At the heart of a powered knee, this part aligns motor, gears and output bearing and fixes them to a 4 mm thigh plate with a 42 mm bore and six M3 screws on a 56 mm circle. Measured outward from that plate, a 41 × 5 mm output bearing starts at 1.5 mm with a 41 mm ring gear on top of it up to 15.5 mm, a stator of 45 mm bore starts at 8.5 mm, and a rear cover of 72 mm bore reaches down over the first 5 mm, held by three radial M2.5 screws at 2.6 mm; on the other side a rubber seal needs a round seat 1.5 mm beyond the plate. The ring gear reacts 16.5 N m, the bearing passes on up to 25 N m of tilt, the stator's heat has to get away, and 4,000 are needed a year.

Gears of this size need bearing, ring gear and stator on one axis, so all seats are turned in a single chucking. 6061 machines well and leads the stator's heat into the thigh plate.

The form is a flange with a tube on one side and a nose on the other. The nose, 41.98 mm across, centres in the plate and runs 1.5 mm past it for the seal. The 5 mm flange has room for the M3 threads and for the radial M2.5 ones, and its 71.94 mm edge centres the rear cover.

Inside the tube, one 41.02 mm bore takes both bearing and ring gear, with 0.02 mm of play for bonding. The stator slides over the outside, down to a 47.6 mm shoulder. That leaves a wall of about 2 mm.

Bond alone should not hold the ring gear. Three radial holes take 2 mm pins, each loaded with 16.5 / (3 × 0.0205) = 268 N. The stator then covers the holes, so no pin can work out.

CAD program (build123d, mm):

```python
"""Actuator housing. z runs outward along the knee axis; the thigh plate, here called spar, lies from z = 14 to 18, and the brief measures from its outer face at z = 18."""

import math
from build123d import *

DRAFT = math.tan(math.radians(1))
SPAR_T = 4
THIGH_SPAR_Z = 14
THIGH_SPAR_TOP = THIGH_SPAR_Z + SPAR_T
PRESS = 0.02
BOND = 0.02
REGISTER_PLAY = 0.06
LEAD = 0.3  # lead-in chamfers
OUTPUT_BEARING = (30, 41, 5)
OUTPUT_BEARING_Z = 19.5
NOSE_D, NOSE_Z, FLANGE_D, FLANGE_TOP, SHOULDER_BORE = 42, 12.5, 72, 23, 38
HOUSING_PCD = 56
STATOR_BORE = 45
STATOR_Z = 26.5
STATOR_SEAT_D = 47.6
TUBE_TOP = 33.5
KEY_PIN = (2, 4)
KEY_PIN_Z = 30
KEY_PIN_R = 18.4
REAR_SCREW_Z = 20.6
REAR_THREAD = (2.5, 6, 7.5)


def polar(r, angle):
    return r * math.cos(math.radians(angle)), r * math.sin(math.radians(angle))


def circle_of(r, count, start=0):
    return [polar(r, start + k * 360 / count) for k in range(count)]


def post(at, d, z0, z1, slope=DRAFT / 2):
    """A round core, d across at z0, that widens toward z1 by the slope; with slope 0, as for all holes here, it is straight."""
    return Solid.make_cone(d / 2, d / 2 + abs(z1 - z0) * slope, abs(z1 - z0), Plane((*at, z0), z_dir=(0, 0, z1 - z0))) if slope else Solid.make_cylinder(d / 2, abs(z1 - z0), Plane((*at, min(z0, z1))))


def spun(profile):
    """A solid of revolution about z from (diameter, z) corners."""
    return Solid.revolve(Face(Wire.make_polygon([(d / 2, 0, z) for d, z in profile])), 360, Axis.Z)


def tapped(at, d, pitch, z0, thread, depth):
    """A blind tapped hole: thread and drilled depth are signed lengths from z0."""
    return Pos(*at) * spun([(0, z0), (d, z0), (d, z0 + thread), (d - pitch, z0 + thread), (d - pitch, z0 + depth), (0, z0 + depth + math.copysign((d - pitch) / 2 / math.tan(math.radians(70)), depth))])


HOUSING_HOLES = circle_of(HOUSING_PCD / 2, 6, 30)
KEY_ANGLES, REAR_SCREW_ANGLES = (60, 180, 300), (0, 120, 240)
OUTPUT_SEAT = OUTPUT_BEARING[1] + BOND
HOUSING_OUTSIDE = [(NOSE_D - 2 * LEAD - PRESS, NOSE_Z), (NOSE_D - PRESS, NOSE_Z + LEAD), (NOSE_D - PRESS, THIGH_SPAR_TOP), (FLANGE_D - REGISTER_PLAY, THIGH_SPAR_TOP), (FLANGE_D - REGISTER_PLAY, FLANGE_TOP - LEAD), (FLANGE_D - REGISTER_PLAY - 2 * LEAD, FLANGE_TOP), (STATOR_SEAT_D, FLANGE_TOP), (STATOR_SEAT_D, STATOR_Z), (STATOR_BORE - 0.04, STATOR_Z), (STATOR_BORE - 0.04, TUBE_TOP - LEAD), (STATOR_BORE - 0.04 - 2 * LEAD, TUBE_TOP)]
HOUSING_INSIDE = [(SHOULDER_BORE, NOSE_Z), (SHOULDER_BORE, OUTPUT_BEARING_Z), (OUTPUT_SEAT, OUTPUT_BEARING_Z), (OUTPUT_SEAT, TUBE_TOP - LEAD), (OUTPUT_SEAT + 2 * LEAD, TUBE_TOP)]


def radial(angle, r, z=REAR_SCREW_Z):
    """A place round the knee axis, z pointing outward."""
    return Rot(0, 0, angle) * Pos(r, 0, z) * Rot(0, 90, 0)


with BuildPart() as housing:
    add(spun(HOUSING_OUTSIDE + HOUSING_INSIDE[::-1]))
    add([post(at, 3, THIGH_SPAR_TOP, FLANGE_TOP, 0) for at in HOUSING_HOLES], mode=Mode.SUBTRACT)
    add([radial(a, KEY_PIN_R, KEY_PIN_Z) * post((0, 0), KEY_PIN[0] + BOND, 0, KEY_PIN[1] + 1, 0) for a in KEY_ANGLES], mode=Mode.SUBTRACT)
    add([radial(a, FLANGE_D / 2) * tapped((0, 0), REAR_THREAD[0], 0.45, 0, -REAR_THREAD[1], -REAR_THREAD[2]) for a in REAR_SCREW_ANGLES], mode=Mode.SUBTRACT)

result = housing.part
```
